The shaft of a 1.1 kW servomotor carries the rotor core and drives the customer's belt or coupling. Datum: mounting face z = 0, output end positive.

Along its length it meets:
- hub: 19 k6 x 40, plain, z 0 to 40, with an M6 centre hole to DIN 332 D
- bearing nut: M20 x 0.75, z 0 to −8, put on over the output end
- front bearing: bore 20, z −8 to −22, clamped by the nut
- rotor core: bore 22, z −34 to −62, pressed on from the rear, no key allowed for the sake of balance
- rear bearing: bore 15, z −72 to −81, then a 15 x 1 circlip
- encoder: 8 mm hollow shaft, seated at z −84, 9.5 deep, held by a central M3 screw

Loads: 600 N across at z 20, 8.6 N m peak, 5,000 rpm. Quantity: 2,000 a year.

Diameters step down from a 27 mm collar toward both ends, so every part slides on from its own side. The collar fills z −22 to −34 and is the stop for both front bearing and core.

C45 bar is turned, and the shaft end and seats are ground between centres. It is strong enough unhardened: at the 18.8 relief behind the thread, 600 N × 28 mm gives 26 MPa in bending, and 8.6 N m adds 7 MPa of shear.

The core's seat has 0.04 of interference. Its stretch next to the collar, set off by a groove, gets a straight knurl that carries torque evenly all round; the ground rest centres the core. Behind it the shaft drops to 19, which leaves a shoulder for the rear bearing.

Relief grooves at the shoulders let the grinding wheel run out and the rings seat squarely. An 8 mm stub, 9 long, takes the encoder.

The model, in build123d:

```python
"""Shaft. z = 0 is the mounting face."""

import math
from build123d import *

LEAD = 0.5  # lead-in chamfers
RETAINER_BACK = -6
RETAINER_REACH = 2  # from its back to the outer ring
FRONT_BEARING = (20, 47, 14, 28.6, 7.9)  # 6204-2RS C3, fixed
REAR_BEARING = (15, 32, 9, 20.4, 4.8)  # 6002-2RS C3, floating
FRONT_BEARING_FACE = RETAINER_BACK - RETAINER_REACH
FRONT_BEARING_BACK = FRONT_BEARING_FACE - FRONT_BEARING[2]
SHAFT_D = 19
SHAFT_L = 40
SHAFT_CHAMFER = 1
K_FIT = 0.01  # the middle of k5 and k6
CENTRE_HOLE = (9.6, 6.4, 5)  # mouth of the 60 degree cone, diameter and depth of the recess
CENTRE_THREAD = 16
RELIEF = (18.8, 1.5)  # behind the thread: diameter, width
COLLAR_D = 27
CORE_SEAT_D = 22
CORE_GRIP = 0.04  # interference in the rotor core
NECK_D = 19
KNURL_L = 9  # a straight knurl next to the collar keys the core all round, and the ground rest of the seat centres it
CLIP_GROOVE = (14.3, 1.1)  # DIN 471
STUB = (8, 9)  # carries the encoder: diameter, length
STUB_AT = -84
STUB_THREAD = 7
SHEET = 0.35
LAYERS = 80
STACK = LAYERS * SHEET
STACK_FRONT = -34
STACK_BACK = STACK_FRONT - STACK
SHIELD_AT = -81
REAR_BEARING_FACE = SHIELD_AT + REAR_BEARING[2]
SHAFT_GROOVES = [(RELIEF[0], FRONT_BEARING_FACE + RELIEF[1], RELIEF[1]),
                 (FRONT_BEARING[0] - 0.5, FRONT_BEARING_BACK + RELIEF[1], RELIEF[1]),
                 (CORE_SEAT_D - 0.5, STACK_FRONT, CLIP_GROOVE[1]),
                 (CORE_SEAT_D - 0.5, STACK_FRONT - KNURL_L, CLIP_GROOVE[1]),
                 (REAR_BEARING[0] - 0.5, REAR_BEARING_FACE, CLIP_GROOVE[1]),
                 (CLIP_GROOVE[0], SHIELD_AT, CLIP_GROOVE[1]),
                 (STUB[0] - 0.4, STUB_AT, CLIP_GROOVE[1])]
METRIC = {2.5: (0.45, 2.9), 3: (0.5, 3.4), 4: (0.7, 4.5), 5: (0.8, 5.5), 6: (1, 6.6)}
CENTRE_TAP = (6, CENTRE_THREAD, 21)
STUB_TAP = (3, STUB_THREAD, 9)
DRILL_POINT = 140
DOWN = (Align.CENTER, Align.CENTER, Align.MAX)


def tan(degrees):
    return math.tan(math.radians(degrees))


def half_section(points, round_at=(), radius=1):
    """The sketch that a round piece is revolved from; points are (radius, z)."""
    with BuildSketch(Plane.XZ) as sketch:
        with BuildLine():
            Polyline(*points, close=True)
        make_face()
        if round_at:
            fillet([v for v in sketch.vertices() if any(math.dist((v.X, v.Y), points[k]) < 1e-6 for k in round_at)], radius)
    return sketch.sketch


def drilled(d, depth, point=DRILL_POINT):
    """A blind hole down from z = 0, with the drill's point."""
    with BuildPart() as hole:
        revolve(half_section([(0, 0), (d / 2, 0), (d / 2, -depth), (0, -depth - d / 2 / tan(point / 2))]), Axis.Z)
    return hole.part


def tapped(d, thread, depth):
    """A blind tapped hole down from z = 0."""
    with BuildPart() as hole:
        add(drilled(d - METRIC[d][0], depth))
        Cylinder(d / 2, thread, align=DOWN)
    return hole.part


def shaft_outline(stock=0):
    """(radius, z) from the output end to the encoder end; stock is left on the faces that are ground."""
    end, front, core, rear, stub = [d / 2 + stock for d in (SHAFT_D + K_FIT, FRONT_BEARING[0] + K_FIT, CORE_SEAT_D + CORE_GRIP, REAR_BEARING[0] + K_FIT, STUB[0] - 0.01)]
    thread, collar, neck, last = FRONT_BEARING[0] / 2, COLLAR_D / 2, NECK_D / 2, STUB_AT - STUB[1]
    return [(end - SHAFT_CHAMFER, SHAFT_L), (end, SHAFT_L - SHAFT_CHAMFER), (end, 0), (thread, -LEAD), (thread, FRONT_BEARING_FACE + LEAD), (front, FRONT_BEARING_FACE), (front, FRONT_BEARING_BACK),
            (collar - 0.3, FRONT_BEARING_BACK), (collar, FRONT_BEARING_BACK - 0.3), (collar, STACK_FRONT + 0.3), (collar - 0.3, STACK_FRONT), (core, STACK_FRONT),
            (core, STACK_BACK + stock / 0.4), (core - stock - 0.4, STACK_BACK - 1), (neck, STACK_BACK - 1),
            (neck, REAR_BEARING_FACE + 0.3), (neck - 0.3, REAR_BEARING_FACE), (rear, REAR_BEARING_FACE), (rear, STUB_AT + LEAD), (rear - LEAD, STUB_AT), (stub, STUB_AT), (stub, last + LEAD), (stub - LEAD, last)]


outline = shaft_outline()
mouth, recess, deep = CENTRE_HOLE
with BuildPart() as shaft:
    revolve(half_section([(0, SHAFT_L), *outline, (0, outline[-1][1])]), Axis.Z)
    for d, front, width in SHAFT_GROOVES:
        revolve(half_section([(d / 2, front), (COLLAR_D, front), (COLLAR_D, front - width), (d / 2, front - width)]), Axis.Z, mode=Mode.SUBTRACT)
    with Locations((0, 0, SHAFT_L)):
        add(tapped(*CENTRE_TAP), mode=Mode.SUBTRACT)
        add(drilled(recess, deep), mode=Mode.SUBTRACT)
        Cone(recess / 2, mouth / 2, (mouth - recess) / 2 / tan(30), align=DOWN, mode=Mode.SUBTRACT)
    with Locations(Location((0, 0, outline[-1][1]), (180, 0, 0))):
        add(tapped(*STUB_TAP), mode=Mode.SUBTRACT)
        Cone(1, 2, 1 / tan(30), align=DOWN, mode=Mode.SUBTRACT)

result = shaft.part
```
